This is the fine screw that moves the Y table of a manual probe positioner by 20 mm. One degree of knob must move the table less than 2 µm, and the setting must hold when the hand leaves.

Measure from the outer face of the fixed nut, which is threaded M5 × 0.5 and 8 mm long.
- The table's hard face lies 11.5 to 31.5 mm inward of that face. Springs press it on the screw with 8 to 23 N.
- The screw must end its own inward travel at 31.5 mm, because the table's stop at 32 mm may not take its thrust.
- A separate hardened tip, 2.44 mm across and 2.5 mm long, is bonded into the screw's end and makes the contact.
- The knob has a 5.5 mm bore, 7.3 mm deep, and an M2.5 set screw 2 mm from its seating face. Its grip is centred 8 mm from that face.

Rough handling: 200 N along the screw, 100 N sideways on the knob. Clean room, thin grease only. Quantity: 400 a year.

At a pitch of 0.5 mm, a degree gives 0.5 / 360 = 1.4 µm. The lead angle is atan(0.5 / (π × 4.68)) = 1.9°, far below a friction angle of about 8°, so the thread locks itself.

A 7 mm collar sits 31.5 mm behind the tip's crown. It lands on the nut before the table meets its stop, so a forced knob only loads screw and nut. A 4.3 mm relief ends the thread ahead of the collar, which lets it seat flat.

Wound right out, the grip's centre is 28.5 mm outside the nut. A 100 N knock gives 2.85 N m on a thread root of 4.39 mm: 2850 / 8.3 = 343 MPa. Soft 303 would bend, while aged 17-4PH yields above 700 MPa and still resists rust without plating.

The screw is turned, then lapped to its nut to keep play small. The nose has a flat-floored seat 1.8 mm deep, from which the tip stands out 0.7 mm. The 7 mm spigot has a flat for the set screw.

The model, in OpenSCAD:

```openscad
// Drive screw. Origin: the crown of its separate tip, not the nut's face; z runs outward, to the knob.

$fn = 96;

CORNER = 0.5;
LEAD_IN = 0.3;
SCREW_D = 5;
SCREW_L = 32;
SCREW_NECK_D = 4.3;
SCREW_NECK_L = 1.2;
COLLAR_D = 7;
COLLAR_H = 0.5;
SPIGOT_D = 5.5;
SPIGOT_L = 7;
SPIGOT_FLAT = 0.4;
SPIGOT_PLAY = 0.03;
TIP_D = 2.5;
TIP_L = 2.5;
TIP_PROUD = 0.7;
NOSE_D = 3.6;
NOSE_L = 1.2;
eps = 0.01;

r = (SPIGOT_D - SPIGOT_PLAY) / 2;
stop = SCREW_L - COLLAR_H;
top = SCREW_L + SPIGOT_L;

nose = [[0, TIP_PROUD], [NOSE_D / 2, TIP_PROUD], [SCREW_D / 2, TIP_PROUD + NOSE_L]];
relief = [
    [SCREW_D / 2, stop - SCREW_NECK_L],
    [SCREW_NECK_D / 2, stop - SCREW_NECK_L],
    [SCREW_NECK_D / 2, stop]
];
collar = [[COLLAR_D / 2, stop], [COLLAR_D / 2, SCREW_L]];
spigot = [[r, SCREW_L], [r, top - LEAD_IN], [r - LEAD_IN, top], [0, top]];

module screw() {
    difference() {
        rotate_extrude()
            polygon(concat(nose, relief, collar, spigot));

        // its flat floor takes the tip's thrust
        translate([0, 0, TIP_PROUD - eps])
            cylinder(d = TIP_D, h = TIP_L - TIP_PROUD + eps);

        // flat for the set screw
        translate([SPIGOT_D / 2 - SPIGOT_FLAT, -SPIGOT_D / 2, SCREW_L + CORNER])
            cube([SPIGOT_D, SPIGOT_D, SPIGOT_L]);
    }
}

screw();
```
